Design the front door of a small control box on a food conveyor. The box is 195 mm wide and 300 mm high. Its front is an inward lip of 1.5 mm sheet.

Six devices for standard 22.3 mm holes go in the door. From its lower left corner, across and up: lock 39/150, emergency stop 116/141, main switch 116/240, and a row at 76, 116 and 156, all at 64. The lock's tongue grips behind the lip, 23.5 mm behind the door's outer face. A foam seal, 5 mm thick, sits on a flat frame welded inside the door's rim and should be squeezed to 3.5 mm against the lip. Two lift-off hinges are welded to the right-hand edge. People hit the stop button with perhaps 100 N. Wet cloths and splashes are daily business. 40 a year.

The lock fixes the depth. Its grip of 23.5 mm less the 1.5 mm lip puts the door's face 22 mm in front of the box. Take off 3.5 mm of squeezed seal, and the rim must be 18.5 mm deep. So I fold all four edges back by 18.5 mm, and the seal's frame lies flush with their ends.

The door covers the box's full 195 × 300 mm, so water runs off outside the seal. The flanges reach into the corners but don't close them. Folding alone leaves a notch 4 mm square in each corner of the face, with a hole of about 2 × 2 mm into the door, and behind it a slit 0.3 mm wide down the rim. Splashes would get past the seal there and reach the devices, so all four corners are welded shut over the rim's full 18.5 mm and ground flush before the seal's frame goes in. The flanges also stiffen the panel and give the hinges an edge to be welded to.

The sheet is 2 mm stainless 304. Under 100 N on the stop button it gives roughly 0.4 mm; 1.2 mm sheet would give nearly 2 mm and feel loose. The six holes are laser cut with the blank, so the devices line up without drilling.

CAD program (OpenSCAD, mm):

```openscad
// Box door. Its outer face is x = 0 and looks to +x; y runs to the right and z up, in the conveyor's coordinates.
// The door's lower left corner, from which the brief measures, is at y = 1793, z = 477.

$fn = 96;

SHEET = 2;
DEVICE_HOLE = 22.3;
BOX_X = [480, 613];
BOX_Y = [1793, 1988];
BOX_Z = [477, 777];
DOOR_X = 635;
DOOR_SWITCH = [1909, 717];
DOOR_LOCK = [1832, 627];
DOOR_STOP = [1909, 618];
DOOR_ROW = [for (k = [-1, 0, 1]) [DOOR_STOP[0] + 40 * k, 541]];
SEAL_T = 5;
SEAL_SQUEEZE = 1.5;
DOOR_DEPTH = DOOR_X - BOX_X[1] - SEAL_T + SEAL_SQUEEZE;
eps = 0.01;

function arc(c, r, from, to, steps = $fn / 4) =
    [for (i = [0 : steps]) let (a = from + (to - from) * i / steps) c + r * [cos(a), sin(a)]];

// Holes along x through spots in y and z.
module bore(d, start, end, spots) {
    for (p = spots)
        translate([start - eps, p[0], p[1]])
            rotate([0, 90, 0])
                cylinder(d = d, h = end - start + 2 * eps);
}

// The section of a folded sheet, its outer faces on the axes; the inner radius is one thickness.
module folded(depth, t) {
    bend = [2 * t, -2 * t];
    polygon(concat(
        [[0, -depth]],
        arc(bend, 2 * t, 180, 90),
        [[3 * t, 0], [3 * t, -t]],
        arc(bend, t, 90, 180),
        [[t, -depth]]
    ));
}

// A square flange along x that folds down from z = 0, with the sheet on its +y side. Ears reach into a corner, which is then welded shut.
module flange(length, depth, t, ear) {
    rotate([90, 0, 90])
        linear_extrude(length)
            folded(depth, t);
    translate([-ear, 0, -depth])
        cube([length + 2 * ear, t, depth - 2 * t]);
}

// All that lies within a fold's outer faces.
module outline(depth, t) {
    polygon(concat(
        [[0, -depth]],
        arc([2 * t, -2 * t], 2 * t, 180, 90),
        [[3 * t, 0], [3 * t, -depth]]
    ));
}

// The weld that shuts a corner, ground flush: both folds run on into it and meet in a mitre.
module corner(depth, t) {
    size = 3 * t;
    intersection() {
        rotate([90, 0, 90])
            linear_extrude(size)
                folded(depth, t);
        translate([0, size, 0])
            rotate([90, 0, 0])
                linear_extrude(size)
                    outline(depth, t);
    }
    intersection() {
        translate([0, size, 0])
            rotate([90, 0, 0])
                linear_extrude(size)
                    folded(depth, t);
        rotate([90, 0, 90])
            linear_extrude(size)
                outline(depth, t);
    }
}

// A sheet with flanges down along its four edges and welded corners; the sizes are outside ones.
module pan(a0, a1, b0, b1, t, depth) {
    u0 = a0 + 2 * t;
    u1 = a1 - 2 * t;
    v0 = b0 + 2 * t;
    v1 = b1 - 2 * t;
    ear = t - 0.2;

    translate([u0, v0, -t])
        cube([u1 - u0, v1 - v0, t]);
    translate([u0, b0, 0])
        flange(u1 - u0, depth, t, ear);
    translate([a1, v0, 0])
        rotate([0, 0, 90])
            flange(v1 - v0, depth, t, ear);
    translate([u1, b1, 0])
        rotate([0, 0, 180])
            flange(u1 - u0, depth, t, ear);
    translate([a0, v1, 0])
        rotate([0, 0, 270])
            flange(v1 - v0, depth, t, ear);
    for (c = [[a0, b0, 0], [a1, b0, 90], [a1, b1, 180], [a0, b1, 270]])
        translate([c[0], c[1], 0])
            rotate([0, 0, c[2]])
                corner(depth, t);
}

module door() {
    difference() {
        rotate([90, 0, 90])
            pan(BOX_Y[0], BOX_Y[1], BOX_Z[0], BOX_Z[1], SHEET, DOOR_DEPTH);
        bore(DEVICE_HOLE, -SHEET, 0, concat([DOOR_SWITCH, DOOR_LOCK, DOOR_STOP], DOOR_ROW));
    }
}

door();
```
